400,000 shafts a year are needed for small drone rotors that turn at up to 9,500 rpm, with 11 mN m of torque and 1.05 N of lift. With z = 0 at the top of the arm, the shaft runs in two oil-filled bronze bushes of 2 mm bore and 4 mm outside diameter, at z = -11 to -9 and 2 to 4, above a closed floor at -11.4; a plastic crown gear with a 1.96 mm bore sits on it from z = -5 to 1 and must not slip, and a hub with a 2.02 mm bore sits on it from 5.6 to 10.8, under a cap whose 2.2 mm socket ends at 11.5. A 1.2 mm screw crosses the hub at z = 9.4 and has to pass torque and lift to the shaft, and the lift must reach the upper bush without loading the gear's plastic.

The lift has to go into the upper bush, so the shaft needs a shoulder just below it. Turning one from thick bar would waste most of the metal 400,000 times a year. I upset a collar from wire instead, in stainless steel 304, which does not rust in damp air. The collar is 3.4 mm across and 0.95 mm thick, and it runs steel on bronze.

The gear's seat is 2.00 mm, a press of 0.04 mm in its bore, and is knurled so that the gear cannot slip. The collar stops the gear from above. Both ends are ground to 1.96 mm to run freely in the bushes. That step also lets the gear pass over the lower end with little force before it starts to press.

The shaft is 22.3 mm long and ends 0.4 mm above the floor and 0.2 mm below the cap's socket, so neither end rubs.

A 1.25 mm cross hole takes the hub's screw. It leaves only 0.35 mm of steel on each side, the weakest section. Torque alone stresses the full shaft to about 7 MPa. At the hole, the two sides that remain have 0.37 mm² each, with their centres 1.54 mm apart, and carry the torque as a pair of 7 N forces: about 19 MPa of mean shear. Even four times that at the hole's edge, 77 MPa, is well under the 205 MPa or so at which soft 304 yields, so the section holds.

The part in CadQuery (millimetres):

```python
"""Rotor shaft. The knurl on the gear's seat, from z = -4.6 to 0.4, is not modelled: the drawing must call for it."""

import cadquery as cq

CROWN_HUB_Z = -5
BUSH_Z = (-11, 2)
DRAWN_DROP = 0.05
SHAFT_D, SHAFT_Z, COLLAR_D, COLLAR_Z = 2, (BUSH_Z[0], 11.3), 3.4, (1, BUSH_Z[1] - DRAWN_DROP)
GROUND_D = SHAFT_D - 0.04  # both ends of the shaft, which run in the bushes' ISO 2795 bore
CROSS_SCREW_D = 1.2
CROSS_SCREW_Z = 9.4


def shaft_profile(ends_d=GROUND_D):
    r, seat, collar = ends_d / 2, SHAFT_D / 2, COLLAR_D / 2
    step = [(r, CROWN_HUB_Z), (seat, CROWN_HUB_Z)] if r < seat else []  # up to the crown gear's seat
    return [(0, SHAFT_Z[0]), (seat - 0.2, SHAFT_Z[0]), (r, SHAFT_Z[0] + 0.3), *step, (seat, COLLAR_Z[0]), (collar, COLLAR_Z[0]), (collar, COLLAR_Z[1]), (r, COLLAR_Z[1]), (r, SHAFT_Z[1] - 0.3), (seat - 0.2, SHAFT_Z[1]), (0, SHAFT_Z[1])]


CROSS_HOLE_D = CROSS_SCREW_D + 0.05

shaft = cq.Workplane("XZ").polyline(shaft_profile()).close().revolve(360, (0, 0, 0), (0, 1, 0))
cross_hole = cq.Workplane("XZ").center(0, CROSS_SCREW_Z).circle(CROSS_HOLE_D / 2).extrude(SHAFT_D, both=True)

result = shaft.cut(cross_hole)
```
